Behind the upright plate that carries a grapple's saw, two stiffeners keep it from leaning on its base. The saw's bar reaches 1.3 m beyond the plate, so any lean is magnified at its tip.

Each stiffener stands in the corner between the two plates; measure from that corner.
- Upright: 15 mm thick, 95 mm high, welded to the base along 317 mm.
- Base: 20 mm thick, with 85 mm of room behind the upright.
- Heads of M12 screws, 18 mm across, sit on the upright 40 mm to each side of the stiffener's middle, 25 and 72 mm up. A socket key must reach them.
- The saw pulls on the upright with 3 kN, 120 mm above the base, shared by both stiffeners.
- Painted steelwork around it, wet and knocked about.

Required: 300 a year.

Alone, a 15 mm upright welded along 317 mm would tilt by about F L² / 2 E I = 1.2 mrad under 3 kN. At the bar's tip that is 1.6 mm. A triangle in the corner stops this far more cheaply than a thicker upright.

I cut it by laser from 15 mm S355 and weld it to both plates. It runs 75 mm along the base, which leaves 10 mm to the base's edge for the weld round its end. It climbs 85 mm up the upright, 10 mm short of the top, past both rows of screws.

Both ends are blunt, 15 mm wide. A sharp point would burn away under the arc, and the weld couldn't be carried round it.

The inner corner is cut off by 10 mm at 45°, to clear the weld between upright and base. With legs of 7 mm, that weld would hold a square corner 3.5 mm off both plates. So the weld is run first, unbroken behind the upright, and the stiffeners are set over it. Their own welds close the 2 mm gap that is left in the corner, to keep water out.

The screw heads lie more than 20 mm from its faces, so the key has room.

The part in CadQuery (millimetres):

```python
"""Bracket gusset, lying on its side: the origin is in the corner between the plates, -x runs along the base and y up the upright."""

import cadquery as cq

UPRIGHT_T = 15
GUSSET = [(-10, 0), (-75, 0), (-75, 15), (-15, 85), (0, 85), (0, 10)]  # the cut corner clears the weld between the plates

thickness = UPRIGHT_T

result = cq.Workplane("XY").polyline(GUSSET).close().extrude(thickness)
```
